- Carries the left support wheel of a robot's squeegee, which sets how far the rubber blades bend on the floor.
- Datum: x to the left of the centre plane, y rearward, z up from the lower edges of the unbent blades, in mm. At work the blades bend by 3 mm, so the floor then lies at z 3.
- The squeegee's beam has its top at z 60, with M5 threads at x 91, y 379 and 401. Near the bracket its blade and strap reach back to y 418.
- An arm lies on the beam out to x 73.
- Wheel: 50 across, 15 wide, on a shoulder screw with an M6 thread and a lock nut. Its inner side runs at x 110.5, its axis at y 452, z 28. It must be adjustable by 3 mm up and down.
- Load: up to 90 N upward from the floor.
- Always wet, with detergent.
- 1,000 a year.

The wheel runs behind the blades and its fixing is on top of the beam, so the bracket reaches back over the blade and then down. One strip of 304 sheet with a single bend does that, and it can stay wet without paint.

The 90 N acts 51 mm behind the rear screw: 4.6 Nm. Beside that screw's hole 15.5 mm of width is left, so 4 mm sheet sees 111 MPa. In 3 mm it would be 198, close to the yield of 304.

The foot starts at x 81, which leaves 8 mm to the arm. The tab hangs with its outer face at x 110 and begins at y 438, 20 mm behind the strap. Its hole is an upright slot, 6.2 mm wide and 12.2 long, which gives the 3 mm each way. The lock nut holds the setting.

CAD program (FreeCAD, mm):

```python
"""Support bracket left. Screwed on the beam, beside the arm. Its tab hangs down behind for a support wheel. Here z 0 is the top of the beam, z 60 in the brief; x and y are the brief's."""

import math

import FreeCAD as App
import Part
from FreeCAD import Vector

FAR = 500
CLEAR = {3: 3.4, 4: 4.5, 5: 5.5, 6: 6.6, 8: 9}  # ISO 273 clearance holes
SHOULDER_HOLE = 6.2
STEEL_T = 4
BEAM_Z = 40
BEAM_T = 20
BEAM_TOP = BEAM_Z + BEAM_T
BLADE_FLEX = 3
WHEEL_SETTING = 3
SUPPORT_X = 110
SUPPORT_Y = 452
SUPPORT_D = 50
SUPPORT_FOOT, SUPPORT_SCREWS = (81, 370), [(91, 379), (91, 401)]  # the inner front corner of a wheel's bracket on the beam


def holes(points, d, depth=20):
    """Holes that reach half their depth to each side of the points."""
    return [Part.makeCylinder(d / 2, depth, Vector(x, y, -depth / 2)) for x, y in points]


def flange(a, b, t, height):
    """A flange bent down from the edge a to b of a sheet on z = 0, which lies left of that edge. The edge runs along y. The inside radius is t."""
    x, y = b
    k = math.sqrt(0.5)

    def at(u, v):
        return Vector(x + u, y, v)

    section = Part.Wire([
        Part.Arc(at(0, t), at(2 * t * k, 2 * t * k - t), at(2 * t, -t)).toShape(),
        Part.makePolygon([at(2 * t, -t), at(2 * t, t - height), at(t, t - height), at(t, -t)]).Edges[0],
        Part.LineSegment(at(2 * t, t - height), at(t, t - height)).toShape(),
        Part.LineSegment(at(t, t - height), at(t, -t)).toShape(),
        Part.Arc(at(t, -t), at(t * k, t * k - t), at(0, 0)).toShape(),
        Part.LineSegment(at(0, 0), at(0, t)).toShape(),
    ])
    return Part.Face(section).extrude(Vector(0, a[1] - y, 0))


def stadium(size, y, z):
    """An upright slot through the tab, along x."""
    r, h = size[0] / 2, (size[1] - size[0]) / 2
    wire = Part.Wire([
        Part.LineSegment(Vector(0, y + r, z - h), Vector(0, y + r, z + h)).toShape(),
        Part.Arc(Vector(0, y + r, z + h), Vector(0, y, z + h + r), Vector(0, y - r, z + h)).toShape(),
        Part.LineSegment(Vector(0, y - r, z + h), Vector(0, y - r, z - h)).toShape(),
        Part.Arc(Vector(0, y - r, z - h), Vector(0, y, z - h - r), Vector(0, y + r, z - h)).toShape(),
    ])
    return Part.Face(wire).extrude(Vector(FAR, 0, 0))


t, (inner, front) = STEEL_T, SUPPORT_FOOT
root, rear, drop = SUPPORT_X - 2 * t, SUPPORT_Y + 14, BEAM_TOP - SUPPORT_D / 2 - BLADE_FLEX

plate = Part.makeBox(root - inner, rear - front, t, Vector(inner, front, 0))
# all upright edges but the one at the flange
corners = [
    e for e in plate.Edges
    if abs(e.CenterOfMass.z - t / 2) < 0.01
    and e.CenterOfMass.distanceToPoint(Vector(root, rear, t / 2)) > 0.01
]
plate = plate.makeFillet(6, corners)

part = plate.fuse(flange((root, SUPPORT_Y - 14), (root, rear), t, drop + t + 11 + WHEEL_SETTING)).removeSplitter()
part = part.cut(holes(SUPPORT_SCREWS, CLEAR[5]) + [stadium((SHOULDER_HOLE, SHOULDER_HOLE + 2 * WHEEL_SETTING), SUPPORT_Y, -drop)])

result = part.removeSplitter()
Part.show(result)
```
